Three plastic tubes push into pockets of a vibrating plate, and their noses must stay down. Please design one piece that does this for all three and also covers the plate.

Datum: the plate's front edge and its top face. The plate is 86 × 50 mm and 4 mm thick, and the tubes stand on the platform below it. Pockets 8.5 mm wide, open above, begin at x = 68, where the noses stop; their centres are at y = 0 and ±11. M3 screws go down through the plate into the platform at x = 6 and 74, y = ±20. A nozzle needs a free opening from x = 12 to 18.5, 32 mm wide.

Tubes are 3.2 to 4.5 mm high, slope up to 20°, and go in by hand from the rear with nothing to lift first. Press each with at least 1 N and at most 10 N. 300 a year, no press tool.

One sheet does it all: stainless spring steel 301, 0.6 mm thick, laser cut, with three fingers formed together.

The fingers start at x = 38 and are 10 mm wide, narrowing to 8 mm where they enter the pockets. Each dips 2.2 mm below the plate's top at x = 72, so even a 3.2 mm tube lifts it by 1.4 mm. The tip then turns up at 24°. Its end stands about 4.9 mm above the platform, so the tallest tube slides under it and lifts the finger itself.

With a rigid root the rate would be 3EI/L³ = 2.54 N/mm. The steepest, tallest tube lifts the finger 4.2 mm, so 10.7 N is the upper bound, 0.7 N over the limit. The sheet around the root also gives, and 0.3 mm of that at the dip is enough: (4.2 − 0.3) × 2.54 = 9.9 N. I estimate 1 to 5 N, to be tested.

The slits have round ends, which keeps cracks from starting. The bends' inside radius is 2.5 mm, four thicknesses, as hard sheet needs.

The part in FreeCAD (millimetres):

```python
"""Hold-down. Three spring fingers with turned-up lips: each presses a tube's nose down with 1 to 5 N, level or sloping up to 20 degrees."""

import FreeCAD as App
import Part
from FreeCAD import Vector
from math import cos, radians, sin, tan

CLEAR = {3: 3.4, 4: 4.5, 5: 5.5}
DECK_W = 50
PICKUP_L = 86
PICKUP_T = 4
TUBE_IN = 18
WINDOW_L = 6.5
WINDOW_W = 32
CUTTER_R = 1.6
LANES = 3
LANE_PITCH = 11
FLARE_L = 3
STRIP_W = 12
STRIP_XS = (6, 74)
STRIP_PITCH = 40
HOLD_L, HOLD_T = 80, 0.6
FINGER_ROOT = 38
FINGER_W = 8
FINGER_SLIT = 1
FINGER_R = 2.5
DIP_X, DIP, DIP_ANGLE, LIP_ANGLE = 72, 2.6, 35, 24
CORNER_R = 1
BUTT_X = PICKUP_L - TUBE_IN
KNEE_X = DIP_X - DIP / tan(radians(DIP_ANGLE))
SIDES = (-1, 1)

STRIP_HOLES = [(x, s * STRIP_PITCH / 2) for x in STRIP_XS for s in SIDES]


def rounded_plate(x, length, width, radius):
    """A plate about the x axis, from x onward, with rounded corners."""
    plate = Part.makeBox(length, width, 2 * PICKUP_T, Vector(x, -width / 2, -PICKUP_T))
    return plate.makeFillet(radius, [e for e in plate.Edges if e.BoundBox.ZLength > PICKUP_T])


def slit(i):
    """The gap beside a finger, widening where the finger narrows."""
    tips = BUTT_X - FINGER_R
    y = (i - LANES / 2) * LANE_PITCH
    low, high = y - FINGER_SLIT / 2, y + FINGER_SLIT / 2
    flare = (LANE_PITCH - FINGER_SLIT - FINGER_W) / 2
    wide_low = low - flare if i > 0 else low
    wide_high = high + flare if i < LANES else high
    points = [Vector(px, py, -PICKUP_T) for px, py in (
        (FINGER_ROOT, low),
        (tips - FLARE_L, low),
        (tips, wide_low),
        (PICKUP_L, wide_low),
        (PICKUP_L, wide_high),
        (tips, wide_high),
        (tips - FLARE_L, high),
        (FINGER_ROOT, high),
    )]
    root = Part.Arc(points[-1], Vector(FINGER_ROOT - FINGER_SLIT / 2, y, -PICKUP_T), points[0])
    wire = Part.Wire(Part.makePolygon(points).Edges + [root.toShape()])
    return Part.Face(wire).extrude(Vector(0, 0, 2 * PICKUP_T))


def hold_down_outline():
    outline = rounded_plate(0, HOLD_L, DECK_W, CORNER_R)
    openings = [rounded_plate(STRIP_W, WINDOW_L, WINDOW_W, CUTTER_R)]
    openings += [Part.makeCylinder(CLEAR[3] / 2, 2 * PICKUP_T, Vector(x, y, -PICKUP_T)) for x, y in STRIP_HOLES]
    openings += [slit(i) for i in range(LANES + 1)]
    return outline.cut(openings)


def normal(angle):
    """The upward normal of a sheet that climbs at an angle."""
    return Vector(-sin(radians(angle)), 0, cos(radians(angle)))


def bend(corner, start, end, offset):
    """Three points of an arc, offset from the sheet's middle, as its slope turns from start to end."""
    radius = FINGER_R + HOLD_T / 2
    if end < start:
        radius = -radius
    middle = (start + end) / 2
    centre = corner + normal(middle) * (radius / cos(radians(end - start) / 2))
    return [centre - normal(a) * (radius - offset) for a in (start, middle, end)]


def line(a, b):
    return Part.LineSegment(a, b).toShape()


mid = HOLD_T / 2
knee = Vector(KNEE_X, 0, mid)
dip = Vector(DIP_X, 0, mid - DIP)
lip = Vector(PICKUP_L, 0, mid + (PICKUP_L - DIP_X) * tan(radians(LIP_ANGLE)) - DIP)

edges = []
ends = []
for offset in (-HOLD_T / 2, HOLD_T / 2):
    first = Vector(0, 0, mid + offset)
    last = lip + normal(LIP_ANGLE) * offset
    down = bend(knee, 0, -DIP_ANGLE, offset)
    up = bend(dip, -DIP_ANGLE, LIP_ANGLE, offset)
    edges += [
        line(first, down[0]),
        Part.Arc(*down).toShape(),
        line(down[2], up[0]),
        Part.Arc(*up).toShape(),
        line(up[2], last),
    ]
    ends.append((first, last))
edges += [line(a, b) for a, b in zip(*ends)]

band_w = LANES * LANE_PITCH
section = Part.Face(Part.Wire(Part.sortEdges(edges)[0]))
section.translate(Vector(0, -band_w / 2, 0))
sheet = section.extrude(Vector(0, band_w, 0))
sheet = sheet.multiFuse([
    Part.makeBox(HOLD_L, (DECK_W - band_w) / 2, HOLD_T, Vector(0, y, 0))
    for y in (-DECK_W / 2, band_w / 2)
]).removeSplitter()

result = sheet.common(hold_down_outline()).removeSplitter()
Part.show(result)
```
